A crawler's camera housing rides between two rails on a lift. This bar joins the rails at their front and carries the housing. Datum: the line of the lift's front pivots, at the crawler's middle.

- Rails: 10 wide and 16 high, centred 41 to each side and level with the pivots. Their front ends may be cut to suit the joint.
- Camera housing: 24 wide, 22 high, its axis 2 above the pivots. Its top and both ends must stay free.
- When the lift is down, the hull's lid lies 15 below the pivots. When it is up, a tower comes to within 3 ahead of them.
- Customers fix small lamps beside the housing, by M4.
- The whole crawler, 80 N, may be lifted by this bar.
- Splashed with sewage.
- 200 a year.

The housing sits low between the rails, so the bar has to dip under it. I mill it from 6061, 18 deep, with laps and slot cut from above in one clamping. A second, from below, cuts the underside to each side of the saddle and the countersinks.

Each end is halved to 8 mm and lies under its rail, fixed by two M3 screws from above. The bar's upper half fits between the rails and keeps them square.

A slot 24.1 wide holds the housing sideways. Its floor is 5 thick and ends 14 below the pivots, 1 mm above the lid. Two countersunk M4 screws come up through that floor, flush underneath.

That floor is also the weakest place. With 80 N in the middle of an 82 mm span, it sees about 30 MPa at the screw holes, even without the housing's help.

Two M4 threads in the top, 19 to each side, take the lamps.

CAD program (build123d, mm):

```python
"""Cross bar. Lapped under both rails, with a saddle for the camera housing.
The origin is at the middle of its depth, 17 ahead of the front pivots and level with them; the front is -y."""

from build123d import *

PITCH = {3: 0.5, 4: 0.7, 5: 0.8, 6: 1}
CLEARANCE = {3: 3.4, 4: 4.5, 5: 5.5}
THREAD_DEPTH = {3: 6.5, 4: 8, 6: 11.5}  # of a blind hole
HULL_W = 92
SIDE = HULL_W / 2
RAIL_W, RAIL_H, BAR_L, BAR_Y, RAIL_SCREW_PITCH = 10, 16, 18, -17, 9
SADDLE_W, SADDLE_Z, HEAD_SCREW_X = 34, -14, 8
BAR_SCREW_X = 19  # two screws close the threads for extra lamps
HEAD_W = 24
HEAD_H = 22
HEAD_Z = 2
X = Vector(1, 0, 0)
Z = Vector(0, 0, 1)
SIDES = (-1, 1)
DOWN = (Align.CENTER, Align.CENTER, Align.MAX)


def facing(point, way=Z, x_dir=None):
    """A place whose z points along way; its x points up where it can."""
    return Location(Plane(point, x_dir or (X if abs(way.Z) > 0.9 else Z), way))


def on(points, way=Z):
    return Locations(*[facing(p, way) for p in points])


def block(x, y, z, mode=Mode.ADD):
    with Locations((x[0], y[0], z[0])):
        Box(x[1] - x[0], y[1] - y[0], z[1] - z[0], align=Align.MIN, mode=mode)


def bore(d, depth, lead_in=0):
    Cylinder(d / 2, depth, align=DOWN, mode=Mode.SUBTRACT)
    if lead_in:
        Cone(d / 2, d / 2 + lead_in, lead_in, align=DOWN, mode=Mode.SUBTRACT)


def tapped(d, deeper=0):
    """A blind thread; its core is drilled two pitches further."""
    bore(d, THREAD_DEPTH[d] + deeper)
    bore(d - PITCH[d], THREAD_DEPTH[d] + deeper + 2 * PITCH[d])


def countersunk(d, depth):
    """For ISO 10642."""
    bore(CLEARANCE[d], depth, (2.24 * d - CLEARANCE[d]) / 2)


RAIL_SCREWS_Y = [BAR_Y + s * RAIL_SCREW_PITCH / 2 for s in SIDES]
RAIL_X = SIDE - RAIL_W / 2

y, inner = (-BAR_L / 2, BAR_L / 2), SIDE - RAIL_W - 0.03
with BuildPart() as bar:
    block((-SIDE, SIDE), y, (-RAIL_H / 2, 0))
    block((-inner, inner), y, (0, RAIL_H / 2))
    block((-SADDLE_W / 2, SADDLE_W / 2), y, (SADDLE_Z, 0))
    block((-HEAD_W / 2 - 0.05, HEAD_W / 2 + 0.05), y, (HEAD_Z - HEAD_H / 2, RAIL_H / 2), Mode.SUBTRACT)
    with on([(s * RAIL_X, y - BAR_Y, 0) for s in SIDES for y in RAIL_SCREWS_Y]):
        bore(3, RAIL_H / 2)
    with on([(s * HEAD_SCREW_X, 0, SADDLE_Z) for s in SIDES], -Z):
        countersunk(4, HEAD_Z - HEAD_H / 2 - SADDLE_Z)
    with on([(s * BAR_SCREW_X, 0, RAIL_H / 2) for s in SIDES]):
        tapped(4)

result = bar.part
```
